In each of our quadcopter's motors, fourteen magnets turn round a fixed stator. I need the part behind the magnets that closes their magnetic path and holds them against flying outward.

The stator is 28 mm across and 9 mm high, and the air gap is 0.25 mm. Each magnet is an arc 1.2 mm thick, 5.5 mm wide and 10 mm high, weighs 0.49 g and is bonded in place. Its upper 0.8 mm must stay free, because it sits in a notch of the aluminium bell. The bell will be bored to suit your part and bonded round it, but the whole rotor should stay under 36 mm across. Count on 1.05 T as the mean flux density at the magnets.

Top speed is 31,500 rpm, with a full battery and no propeller, in open air with some damp. With four motors to an aircraft, that makes 8,000 a year.

A plain ring does both jobs if its steel does not saturate. Half of each magnet's flux turns sideways through the wall. With a wall of 1.33 mm and a height of 11.5 mm, that gives 1.05 T × 2.75 × 10 / (1.33 × 11.5) = 1.9 T, about as far as mild steel should go. A thinner wall would leak flux.

The bore is 30.94 mm: the stator, two air gaps, two magnets and 0.02 mm of glue on each side. The outside is 33.6 mm, which leaves room for a thin bell inside the 36 mm limit.

Strength is no issue. At 31,500 rpm each magnet pulls outward with about 79 N. Fourteen of them put 11.5 MPa of hoop stress in the wall, and the ring's own mass adds 22 MPa.

I turn it from S235 tube, which wastes little metal, then tumble it and zinc it against damp. It has no shoulders or grooves.

The part in CadQuery (millimetres):

```python
"""Flux ring; z = 0 is the underside of the motor's foot."""

import cadquery as cq

STATOR_D = 28
AIR_GAP = 0.25
MAGNET_THICK = 1.2
GLUE = 0.02
RING_BORE = STATOR_D + 2 * (AIR_GAP + MAGNET_THICK + GLUE)
RING_D, RING_Z, RING_HIGH = 33.6, 4, 11.5  # its wall bears the magnets' flux at 1.9 T; its rim stands proud of the bell

ring = (
    cq.Workplane("XY", origin=(0, 0, RING_Z))
    .circle(RING_D / 2)
    .circle(RING_BORE / 2)
    .extrude(RING_HIGH)
)

result = ring
```
